On a spraying drone's landing frame, M4 bolts pass square through thin 6061 tubes, 20 × 1.5 mm uprights and a 14 × 1.5 mm rail, and something must keep their 1 kN pull from crushing the walls. Measured from the tube's axis, every bolt head bears 11 mm out on one side; on the other, the pump's bracket bears 11 mm out on the rail, while the boom's support leaves a round room 10 mm wide reaching 11.5 mm out at the uprights. The frame is TIG welded, then anodised, and takes 1,200 of these a year.

The piece has to be a stiff column through the tube that can be welded in. Sawn 6061 tube suits: it is the frame's own alloy, it welds and anodises with it, and one saw cut makes each end.

The bearing faces 11 mm either side of the axis set the length at 22 mm. At an upright that leaves 1 mm standing out on each side for a small weld, and 0.5 mm of air inside the boom support's room.

The outside is 7 mm and the wall 1.2 mm. The bore is then 4.6 mm, which gives an M4 bolt 0.3 mm all round. The end face is π/4 × (7² − 4.6²) = 22 mm², so 1 kN presses on it with 46 MPa, a modest stress even for aluminium softened by welding. At an upright the far end stands in air, so there the welds must pass the pull on to the wall. A 1 mm fillet all round has a throat area of π × 7 × 0.7 = 15 mm², so one weld alone would carry 1 kN at 65 MPa in shear. Filler 5356, which also keeps its colour in anodising, breaks at about 115 MPa. In the 14 mm rail a 7 mm hole still leaves 3.5 mm of the tube's width on each side.

The part in build123d (millimetres):

```python
"""Bolt insert. Welded through a tube, so that a bolt cannot crush it."""

from build123d import *

INSERT_D = 7
INSERT_WALL = 1.2
INSERT_L = 22
BASE = (Align.CENTER, Align.CENTER, Align.MIN)


def facing(point, way):
    """The place at a point whose Z runs along a direction."""
    return Location(Plane(point, z_dir=way))


def rod(point, way, diameter, length, mode=Mode.ADD):
    with Locations(facing(point, way)):
        Cylinder(diameter / 2, length, align=BASE, mode=mode)


def hole(point, way, diameter, depth):
    rod(point, way, diameter, depth, Mode.SUBTRACT)


def tube(diameter, wall, start, end):
    """A length of tube along X."""
    rod((start, 0, 0), (1, 0, 0), diameter, end - start)
    hole((start, 0, 0), (1, 0, 0), diameter - 2 * wall, end - start)


with BuildPart() as part:
    tube(INSERT_D, INSERT_WALL, -INSERT_L / 2, INSERT_L / 2)

result = part.part
```
